- Holds one upright rodless air cylinder that lifts a shutter at the rear of a laser cutter. Two per machine, 120 a year.
- Datum: top of the steel beam it stands on (z = 0) and the cylinder's back face (y = 0, y pointing away from the shutter).
- Cylinder: 48 wide, from z = 10 to 610, M8 threads in its back at z = 44 and 576.
- Beam: M8 threads at y = 39 and 74, in line with the cylinder. The cylinder must be adjustable sideways by a few millimetres.
- One of the two posts also carries a stop-button box, on the side away from the cylinder: M5 at z = 356 and 444.
- If the shutter jams, the cylinder pushes with 480 N in the shutter's plane, 70 in front of y = 0. A hand may hit the button with 100 N.

A single angle does this job: 8 mm S235, 70 wide, laser-cut and folded once, with a 601 upright and a 94 foot.

A jam gives 480 N x 74 mm = 36 N m at the middle of the plate. At the lower cylinder hole, 61 mm of width is left, and the stress is about 55 MPa. A 100 N blow on the button, 400 up, brings a similar moment to the bend. Between its two screws the cylinder's own 48 mm body stiffens the post, so the upright needs no flanges.

The foot's holes are slots, 9 wide with 8 of travel across the post, which lets the two cylinders be set the right distance apart. To set them parallel, each can lean sideways by up to 1 mm over the 532 between its M8 screws, which have that play in their 9 mm holes. The box's M5 holes are tapped straight into the 8 mm plate. Both posts have them, so there is only one part to make. The bend has a 12 inside radius, and the cut edges are brushed.

CAD program (build123d, mm):

```python
"""Shutter post, drawn where it stands in the machine: the brief's y = 0 is y = 5676 here, and its z = 0 is z = 800."""

from build123d import *

SHUTTER_STROKE = 400
SKIN = 2
EDGE_BREAK = 0.3  # the cut edges of large sheets and plates that a hand meets are brushed so
CLEAR = {3: 3.4, 4: 4.5, 5: 5.5, 6: 6.6, 8: 9, 10: 11, 12: 13.5, 16: 17.5, 24: 26}  # ISO 273 medium
STAND_Z = 640
STAND_H = 320
STAND_T = 8
STAND_BEND = 12
SHUTTER_Y = 5606
LIFT_Y = SHUTTER_Y + 46
LIFT_Z = 910
LIFT_W = 48
LIFT_SCREW_Z = (-66, SHUTTER_STROKE + 66)
LIFT_FOOT_Y, LIFT_FOOT_SCREW_Y = 5770, (5715, 5750)
STATION_Z, STATION_HOLES = 1200, (-44, 44)
X, Y, Z = Vector(1, 0, 0), Vector(0, 1, 0), Vector(0, 0, 1)
CUT = Mode.SUBTRACT


def about(half, middle=0):
    return middle - half, middle + half


def seats(spots, up):
    return [Plane(origin=spot, z_dir=up).location for spot in spots]


def across(axis, at):
    """The sketch plane across an axis: (y, z) across x, (x, z) across y, (x, y) across z."""
    return Plane.YZ.offset(at) if axis == X else Plane.XZ.offset(-at) if axis == Y else Plane.XY.offset(at)


def rods(d, length, spots, way, mode=Mode.ADD):
    with Locations(*seats(spots, way)):
        Cylinder(d / 2, length, align=(Align.CENTER, Align.CENTER, Align.MIN), mode=mode)


def holes(d, depth, spots, way):
    rods(d, depth, spots, way, CUT)


def slots(axis, span, width, travel, spots, turn=0):
    with BuildSketch(across(axis, span[0])) as outline:
        with Locations(*spots):
            SlotCenterToCenter(travel, width, rotation=turn)
    extrude(outline.sketch, amount=span[1] - span[0], dir=axis, mode=CUT)


def folded(axis, span, line, t, radius=None):
    """Sheet along a line, with its thickness to the line's left, bent at this inside radius or at one thickness."""
    radius = radius or t
    points = [Vector(*p) for p in line]
    lefts = [Z.cross(b - a).normalized() for a, b in zip(points, points[1:])]
    turns = list(zip([lefts[0], *lefts], [*lefts, lefts[-1]]))
    back = [p + (a + b) * (t / (1 + a.dot(b))) for p, (a, b) in zip(points, turns)]
    with BuildSketch(across(axis, span[0])) as section:
        with BuildLine():
            Polyline(*points, *back[::-1], close=True)
        make_face()
        for p, q, (a, b) in list(zip(points, back, turns))[1:-1]:
            outer, inner = (p, q) if a.cross(b).Z > 0 else (q, p)
            fillet(section.vertices().sort_by_distance(inner)[0], radius)
            fillet(section.vertices().sort_by_distance(outer)[0], radius + t)
    extrude(section.sketch, amount=span[1] - span[0], dir=axis)


def break_edges(part, t=SKIN):
    """Both edges of each cut face of a sheet so thick, but for its round holes."""
    def through(edge):
        return edge.geom_type == GeomType.LINE and abs(edge.length - t) < 0.001

    cuts = [face for face in part.faces() if sum(map(through, face.edges())) == 2 and face.area < t * face.outer_wire().length / 2]
    chamfer([edge for face in cuts for edge in face.edges() if not through(edge)], EDGE_BREAK)


face, foot = LIFT_Y + LIFT_W / 2, STAND_Z + STAND_H / 2
with BuildPart() as post:
    folded(X, about(35), [(face, LIFT_Z + LIFT_SCREW_Z[1] + 25), (face, foot), (LIFT_FOOT_Y, foot)], STAND_T, STAND_BEND)
    holes(CLEAR[8], STAND_T, [(0, face, LIFT_Z + z) for z in LIFT_SCREW_Z], Y)
    holes(5, STAND_T, [(0, face, STATION_Z + z) for z in STATION_HOLES], Y)
    slots(Z, (foot, foot + STAND_T), CLEAR[8], 8, [(0, y) for y in LIFT_FOOT_SCREW_Y])
    break_edges(post, STAND_T)

result = post.part
```
